A photoelectric sensor tells a conveyor when a glass sheet is leaving, and this bracket holds it beyond the lane's end. With the drive shaft's axis and the outer face of the lane's bearing plate as datum, the sensor stands upright 45 mm out from the plate and 190 mm beyond the axis. It is an M18 barrel with a nut above and below, and its upper nut rests 1 mm above the axis. The plate ends 60 mm beyond the axis and offers two M5 threads 22 mm below it, at 30 and 48 mm. The 20 mm shaft turns through the space beside the plate. Sensor and nuts weigh about 55 g, and their lead may be tugged. Eighty a year are needed.

The sensor hangs 142 mm past the last screw, so stiffness matters more than strength. A flat 3 mm strip 59 mm wide has a second moment of only 59 × 3³ / 12 = 133 mm⁴. I therefore turn a wall down along its whole length: 32 mm high, that wall alone gives 3 × 32³ / 12 = 8190 mm⁴.

The result is an angle of 3 mm DC01 steel, laser-cut with its holes and bent once. The wall takes the two M5 screws, and the shelf has an 18.5 mm hole for the barrel, whose nuts set its height.

The bracket starts 21 mm beyond the axis, which keeps it 11 mm clear of the turning shaft, and ends 16 mm past the sensor's centre. Tumbling takes off the sharp edges before powder coating.

CAD program (CadQuery, mm):

```python
"""Far eye bracket.

The plate's outer face is x = 0, and the drive shaft's axis runs along x through the origin.
y points up; places beyond the shaft have negative z.
"""

import cadquery as cq

CLEAR = {3: 3.4, 4: 4.5, 5: 5.5, 6: 6.6, 8: 9, 10: 11}  # ISO 273 medium
BRACKET = 3
AXIS_Z = 871
EYE_D, EYE_Z = 18, 850  # sheet sensors and their brackets
FAR_EYE = (45, 190)
FAR_EYE_SCREWS = (30, 48)
EYE_SCREW_Z = -22


def folded(plane, width, low, shelf, t):
    """Section of bent sheet; the inside radius is one thickness."""
    return (
        plane.moveTo(width, shelf)
        .lineTo(2 * t, shelf)
        .tangentArcPoint((0, shelf - 2 * t), relative=False)
        .lineTo(0, low)
        .lineTo(t, low)
        .lineTo(t, shelf - 2 * t)
        .tangentArcPoint((2 * t, shelf - t), relative=False)
        .lineTo(width, shelf - t)
        .close()
    )


eye = FAR_EYE
screws = FAR_EYE_SCREWS

low, shelf = EYE_SCREW_Z - 9, EYE_Z + 22 - AXIS_Z
first, last = min(eye[1] - 16, screws[0] - 9), max(eye[1] + 16, screws[1] + 9)

screw_holes = (
    cq.Workplane("YZ")
    .pushPoints([(EYE_SCREW_Z, -y) for y in screws])
    .circle(CLEAR[5] / 2)
    .extrude(BRACKET)
)
eye_hole = (
    cq.Workplane("XZ", origin=(0, shelf, 0))
    .center(eye[0], -eye[1])
    .circle((EYE_D + 0.5) / 2)
    .extrude(BRACKET)
)

bracket = (
    folded(cq.Workplane("XY").workplane(offset=-last), eye[0] + 14, low, shelf, BRACKET)
    .extrude(last - first)
    .cut(screw_holes)
    .cut(eye_hole)
)

result = bracket
```
